This hub carries the polyurethane tread of a robot's drive wheel, 200 mm in outside diameter and 50 wide. It bolts to the outer face of a steel axle flange of 88 mm diameter, which has a 40 mm pilot standing out 4 mm and six M8 threads on a 66 mm circle. The tread's middle must lie 17 mm inboard of that face, over the bearings. A fixed bearing housing of 84 mm diameter fills the centre up to 9 mm from the face. The wheel carries 2.35 kN and up to 100 N m, on indoor floors with 5 mm joints. Volume is 400 hubs a year.

The tread must sit inboard of its own mounting face, round a fixed housing. That calls for a deep dish: a rim with its web at the outer end. It is turned from 6061-T6, as rim, web and pilot bore are all round.

The web is 8 mm thick and lies on the axle flange. The rim reaches 42 mm inboard of that face, with a bore of 172 mm that clears the housing easily. A cone joins rim and web to soften the corner.

The rim is 184 mm across, which leaves 8 mm of polyurethane. A ridge 12 mm wide and 1.5 high runs round its middle and keys the tread against creeping sideways if the bond weakens.

A 40 mm bore centres the hub on the pilot, so the six 9 mm screw holes can be loose. At 100 N m each screw's share is 100 / 0.033 / 6 = 505 N, which friction between web and flange carries.

The part in build123d (millimetres):

```python
"""Wheel hub."""

from math import cos, radians, sin
from build123d import *

CLEAR = {3: 3.4, 4: 4.5, 5: 5.5, 6: 6.6, 8: 9, 10: 11}
LEAD_IN = 0.5
PLATE_T = 8
WHEEL_WIDTH = 50
TRACK = 740
RIM_D = 184
RIM_WALL = 6
AXLE_FLANGE_X = 379
AXLE_PILOT = 40
WHEEL_PCD = 66
WHEEL_IN, WHEEL_WEB = (TRACK - WHEEL_WIDTH) / 2, AXLE_FLANGE_X + PLATE_T


def ring(diameter, count, start=0):
    return [(diameter / 2 * cos(radians(start + 360 * k / count)), diameter / 2 * sin(radians(start + 360 * k / count))) for k in range(count)]


def rounded(points, radius):
    """A polygon with round corners."""
    turning = sum(a[0] * b[1] - a[1] * b[0] for a, b in zip(points, [*points[1:], points[0]]))
    with BuildSketch() as outline:
        Polygon(*(points if turning > 0 else points[::-1]), align=None)
        if radius:
            fillet(outline.vertices(), radius)
    return outline.sketch


def turned(outline):
    """A round body from its (diameter, z) outline."""
    with BuildPart() as body:
        with BuildSketch(Plane.XZ):
            add(rounded([(d / 2, z) for d, z in outline], 0))
        revolve(axis=Axis.Z)
    return body.part


RIM_WEB, RIDGE_D, RIDGE_WIDTH = WHEEL_WEB - WHEEL_IN, RIM_D + 3, 12  # z = 0 at the tyre's inner edge; a ridge keys the tread
RIM_BACK = [(RIM_D, 0), (RIM_D, (WHEEL_WIDTH - RIDGE_WIDTH) / 2 - 2), (RIDGE_D, (WHEEL_WIDTH - RIDGE_WIDTH) / 2)]
RIM_FRONT = [(d, WHEEL_WIDTH - z) for d, z in RIM_BACK]
RIM_OUTSIDE = [*RIM_FRONT, *RIM_BACK[::-1]]
RIM_INSIDE = [(RIM_D - 2 * RIM_WALL, 0), (RIM_D - 2 * RIM_WALL, RIM_WEB - 4), (RIM_D - 2 * RIM_WALL - 8, RIM_WEB), (AXLE_PILOT + 2 * LEAD_IN, RIM_WEB), (AXLE_PILOT, RIM_WEB + LEAD_IN), (AXLE_PILOT, WHEEL_WIDTH)]

with BuildPart() as hub:
    add(turned([*RIM_OUTSIDE, *RIM_INSIDE]))
    with Locations(*ring(WHEEL_PCD, 6, 30)):
        Hole(CLEAR[8] / 2)

result = hub.part
```
